The side wall of a forklift hopper is 5 mm sheet, and its bare top edge would bend when a truck or a skip knocks it. Design the piece that stiffens the level part of that edge.

- The level edge runs 950 mm forward from the back corner. From there the edge falls at 38°, and a similar stiffener follows it; the two must meet neatly.
- The inside of the wall stays smooth, so that waste slides out.
- A stacked hopper's foot stands on the edge, 742 mm from the back, with up to 1.7 kN. Its toe reaches 30 mm out from the wall's outer face.
- It stays on for good, outdoors. Each hopper has two, so 2,000 a year.

A flat bar on the outside, flush with the top, keeps the inside smooth. I use stock S235, 25 × 6 mm, sawn to length, with no other work.

Welded to the wall, it turns the top 25 mm from a 5 mm strip into one 11 mm thick. Sideways stiffness goes with the cube of thickness: (11/5)³ is nearly 11 times. The foot also gets an 11 mm edge to stand on in place of 5 mm, well within its toe.

The back end is square. The front end is mitred at 19°, half of the 38° turn, so the next bar can have the same cut and the joint closes evenly. The long edge measures 950 mm, to match the wall, and the length along the middle is 945.7 mm.

The part in CadQuery (millimetres):

```python
"""Top rim, drawn lying flat. X runs forward from the back end and +Y is up on the hopper.
The origin is in the middle of the bar's section, 12.5 mm below the wall's top edge."""

from math import radians, tan
import cadquery as cq

TOP_LENGTH = 950
FALL_ANGLE = 38
RIM_W, RIM_T = 25, 6
MITRE = FALL_ANGLE / 2
MITRE_LOSS = RIM_W / 2 * tan(radians(MITRE))
TOP_RIM = (TOP_LENGTH - MITRE_LOSS, 0, MITRE)


def make_rim(length, start_mitre, end_mitre):
    start, end = (RIM_W / 2 * tan(radians(mitre)) for mitre in (start_mitre, end_mitre))
    return (
        cq.Workplane("XY")
        .polyline([(-start, -RIM_W / 2), (length - end, -RIM_W / 2), (length + end, RIM_W / 2), (start, RIM_W / 2)])
        .close()
        .extrude(RIM_T / 2, both=True)
    )


result = make_rim(*TOP_RIM)
```
